On the intermediate shaft of a van's reduction gear, a gear wheel and a ball bearing must be held apart.

- The bearing's seat on the shaft is 20 mm; the part slides over it and turns with the shaft.
- On one side is the gear's hub: 25 mm bore, 44 mm outside, with a keyway 8 mm wide and 3.3 mm deep along the whole bore. The shaft's 25 mm seat ends just inside the hub.
- On the other side is a 6204 bearing. Only its inner ring may be touched, and that is 28.6 mm across at its face.
- The distance between the two faces is 4 mm.
- Helical teeth push up to 1.3 kN along the shaft through the part.
- It runs in gear oil. 300 a year.

The outside is the one real choice, and it is narrow. The ring must be larger than the hub's 25 mm bore to touch the hub at all, and smaller than 28.6 mm to stay off the bearing's outer parts. I take 28 mm.

With 0.3 mm chamfers the ring bears on the hub between 25 and 27.4 mm, which is 99 mm². The hub's keyway cuts through that band and takes 10 mm² of it, so 89 mm² remain. The thrust of 1.3 kN presses there with 15 MPa, little for C45, so it needs no hardening.

The bore is 20.2 mm, to slip over the bearing's seat without scratching it. The length is 4 mm, with both faces turned flat and parallel, since a skewed face would tilt the bearing's ring.

It is turned from bar. Chamfers on all edges keep burrs off the two faces and let it go on either way round. Oil protects it, so it has no coating.

The model, in FreeCAD:

```python
"""Lay spacer."""

import FreeCAD as App
import Part
from FreeCAD import Vector

LAY_WHEEL_Y = 20
LAY_HUB_W = 26
CASE_DEPTH = 50


def spun(profile):
    """Revolves a half section of (radius, z) about z."""
    points = [Vector(r, 0, z) for r, z in profile]
    face = Part.Face(Part.makePolygon(points + points[:1]))
    return face.revolve(Vector(0, 0, 0), Vector(0, 0, 1), 360)


def sleeve(bore_d, outer_d, z, lead=0.5):
    """The half section of a plain ring with chamfered edges."""
    (z0, z1), r0, r1 = z, bore_d / 2, outer_d / 2
    return [(r0 + lead, z0), (r1 - lead, z0), (r1, z0 + lead), (r1, z1 - lead), (r1 - lead, z1), (r0 + lead, z1), (r0, z1 - lead), (r0, z0 + lead)]


LAY_SPACER = sleeve(20.2, 28, (0, CASE_DEPTH - LAY_WHEEL_Y - LAY_HUB_W), 0.3)

result = spun(LAY_SPACER)
Part.show(result)
```
